Two gas accumulators hang beside the balancing cylinder of a robot, screwed into its head at one end only, and need steadying further down. Each is 114 mm across, weighs 11 kg and stands 122 mm from the cylinder's axis, on opposite sides; a rubber liner brings it to 120 mm. The support goes on the cylinder's steel foot, 76 mm across, 391 mm below the head. The honed barrel begins 10 mm above the support's lower face, and heat or clamping must not distort it. The arm swings and stops hard, so reckon with 3 g sideways. The accumulators are changed on site by unscrewing them and drawing them out lengthwise. One support per robot, 1,000 a year, painted with the cylinder.

Everything lies in one plane, so a flat plate will do: three holes in a row, with an outline like a long slot. It is laser-cut from 8 mm S355, which needs no bending and can be welded to the foot. At 8 mm it ends 2 mm short of the barrel, so the weld stays off the honed tube.

The middle hole is 76.3 mm and slips over the foot. The outer two are 120 mm and hold the rubber liners, through which an accumulator can slide out lengthwise.

At 3 g, 11 kg pushes with 324 N. Round each liner I leave a rim 8 mm wide. Treated as a ring of 64 mm radius under a point load, it sees 324 × 64/π = 6.6 N·m, or 77 MPa, far below yield. The plate is therefore 136 mm wide and 380 mm long. Almost 24 mm of steel remains between the middle hole and each outer one, where the load passes into the foot.

The part in CadQuery (millimetres):

```python
"""Accumulator yoke."""

import math
import cadquery as cq

CENTRE = (0, 0)


def polar(radius, angle, about=CENTRE):
    return about[0] + radius * math.cos(math.radians(angle)), about[1] + radius * math.sin(math.radians(angle))


def ring(radius, count, first=0, about=CENTRE):
    return [polar(radius, first + 360 * k / count, about) for k in range(count)]


BARREL_D = 76
YOKE_T = 8
ACCUMULATOR_X = 122
ACCUMULATOR_D = 114
ACCUMULATORS, SLEEVE_D = ring(ACCUMULATOR_X, 2), ACCUMULATOR_D + 6

result = (
    cq.Workplane("XY")
    .slot2D(2 * ACCUMULATOR_X + SLEEVE_D + 16, SLEEVE_D + 16)
    .extrude(YOKE_T)
    .faces(">Z")
    .workplane(origin=(0, 0, YOKE_T))
    .hole(BARREL_D + 0.3)
    .pushPoints(ACCUMULATORS)
    .hole(SLEEVE_D)
)
```
